The first gear of a small truck's drive sits on a motor that runs at 28,000 rpm. It must come off for service without a press.

Datum: the free end of the motor shaft; distances run toward the motor.
- Shaft: 2 mm, with a flat 0.7 mm from its axis over the first 9.5 mm.
- Mating gear: acetal, 54 teeth, module 0.5, 20° pressure angle, profile shift −0.35. It lies from 0.2 to 4.2 mm, at a centre distance of 16.30 mm.
- Reduction: 4.9 to 1.
- Room: from 2.1 mm beyond the shaft's end to the motor's mount at 9.0 mm.
- A slipping clutch limits the mating gear to 0.13 N m.
- Closed, dry gear room; no oil.
- 10,000 a year.

54 / 4.9 gives 11 teeth. With so few, a plain 20° tooth is undercut. A profile shift of +0.35 removes nearly all of that, and it balances the mating gear's −0.35, so the nominal centre distance stays 16.25 mm. The 16.30 mm on offer adds a little backlash.

The clutch limits the pinion to 0.13 / 4.91 = 0.026 N m, or 9.6 N at the 2.75 mm pitch radius. Over a 4 mm face that is about 9.6 / (4 × 0.5 × 0.3) = 16 MPa at the tooth root, which brass carries easily. Brass also runs well against dry acetal, and is quick to turn, ream and hob from bar.

The gear is 8.5 mm long, so an M2 set screw fits beside the mesh, 1 mm clear of the mating gear. It bears on the shaft's flat. Between the 2.02 mm bore and the tooth roots lie 1.29 mm of brass, three turns of thread. The teeth run the full length, so one hobbing pass finishes them.

The model, in CadQuery:

```python
"""Motor pinion. z runs toward the motor from the gear's free end, which lies 0.3 mm beyond the end of the shaft."""

import math
import cadquery as cq


def polar(length, angle):
    return length * math.cos(math.radians(angle)), length * math.sin(math.radians(angle))


SPUR_MODULE = 0.5
PINION_TEETH = 11
PINION_SHIFT = 0.35
PINION_BACKLASH = 0.04
MOTOR_SHAFT = 2
PINION_L = 8.5
SET_SCREW_AT = 6.5


def spur_outline(module, teeth, shift, backlash):
    """Involute teeth, 20 degrees; a tooth lies on +x."""
    pressure, pitch = math.radians(20), module * teeth / 2
    base, tip, root = pitch * math.cos(pressure), pitch + module * (1 + shift), pitch - module * (1.25 - shift)

    def corner(radius, tooth, side):
        roll = math.acos(min(1, base / radius))
        half = (math.pi / 2 + 2 * shift * math.tan(pressure) - backlash / module) / teeth + math.tan(pressure) - pressure - math.tan(roll) + roll
        return polar(radius, 360 * tooth / teeth + side * math.degrees(half))

    middle = (max(root, base) + tip) / 2 - 0.1 * module
    outline = cq.Workplane("XY").moveTo(*corner(root, 0, -1))
    for k in range(teeth):
        if k > 0:
            outline = outline.lineTo(*corner(root, k, -1))
        outline = (
            outline
            .threePointArc(corner(middle, k, -1), corner(tip, k, -1))
            .lineTo(*corner(tip, k, 1))
            .threePointArc(corner(middle, k, 1), corner(root, k, 1))
        )
    return outline.close()


set_screw = cq.Workplane("YZ", origin=(0, 0, SET_SCREW_AT)).circle(2 / 2).extrude(5)

pinion = (
    spur_outline(SPUR_MODULE, PINION_TEETH, PINION_SHIFT, PINION_BACKLASH)
    .extrude(PINION_L)
    .faces(">Z").workplane(origin=(0, 0, 0))
    .hole(MOTOR_SHAFT + 0.02)
    .cut(set_screw)
)

result = pinion
```
